- Backs the rubber-like bumper that ends a robot's lift stroke. One is needed near each end of the lifting shaft.
- Shaft: Ø20 h7, hardened, with ball tracks along it. It must not be drilled or marked, and the part has to come off again for service.
- Bumper: a ring of Ø38, 6.5 mm long, lying flat against one face.
- The part and its fastener sink with the shaft into a fixed ring of Ø42, concentric with it.
- Every millimetre of length is lost from the stroke.
- Loads along the shaft: 390 N from the stalled drive plus 72 N of weight; in an overrun, 7.3 kg at 1.1 m/s, or 4.4 J, plus the energy of the turning drive, through the bumper.
- Visible, indoors. 600 a year.

The hard shaft allows no pin or set screw here, so the collar grips by friction: a split ring with one M4 screw across a 1.5 mm slit. At 4 kN of preload and a friction of 0.12 it holds at least 2 × 0.12 × 4,000 = 960 N, twice the 462 N of a stalled drive. Whether it slips in a full-speed overrun is to be tested.

The outside is 38 mm, so the whole bumper is backed and 2 mm remain to the fixed ring. The screw lies 14.3 mm from the axis, which leaves 2 mm of steel between its hole and the bore. Its head stands in a pocket and reaches a radius of 19.7 mm, still inside the 21 mm available. The pocket is open at the side.

A length of 12 mm leaves more than 2 mm of steel above and below the 7.5 mm pocket. The ring is turned from C45 bar, then cross-drilled, slit and nickel plated.

The part in CadQuery (millimetres):

```python
"""Stop collar."""

import cadquery as cq

LEAD_IN = 0.5
CLEAR = {3: 3.4, 4: 4.5, 5: 5.5, 6: 6.6, 8: 9}
QUILL_D = 20
COLLAR_D = 38
COLLAR_H = 12
COLLAR_SCREW_X = 14.3
COLLAR_NOTCH = 6
TOOL_D = 70
CLAMP_SEAT = 4.5
CLAMP_BORE = QUILL_D
SLIT = 1.5
PULLEY_POCKET = (7.5, 4.5)


def clamp_cuts(body, m, x, heights, pocket_d, top, notch):
    """A slit toward +x, and screws across it whose heads lie on the -y side."""
    at = [(x, z) for z in heights]
    slit = cq.Workplane("XY").box(TOOL_D / 2 + 1, SLIT, top, centered=(False, True, False))
    pockets = (
        cq.Workplane("XZ", origin=(0, -CLAMP_SEAT, 0))
        .pushPoints([(x + notch / 2, z) for z in heights])
        .slot2D(pocket_d + notch, pocket_d)
        .extrude(TOOL_D / 2 - CLAMP_SEAT)
    )
    clearance = cq.Workplane("XZ").pushPoints(at).circle(CLEAR[m] / 2).extrude(CLAMP_SEAT)
    threads = cq.Workplane("XZ").pushPoints(at).circle(m / 2).extrude(-TOOL_D / 2)
    return body.cut(slit).cut(pockets).cut(clearance).cut(threads)


collar = (
    cq.Workplane("XY")
    .circle(COLLAR_D / 2)
    .circle(CLAMP_BORE / 2)
    .extrude(COLLAR_H)
    .faces("|Z")
    .edges()
    .chamfer(LEAD_IN)
)
collar = clamp_cuts(collar, 4, COLLAR_SCREW_X, [COLLAR_H / 2], PULLEY_POCKET[0], COLLAR_H, COLLAR_NOTCH)

result = collar
```
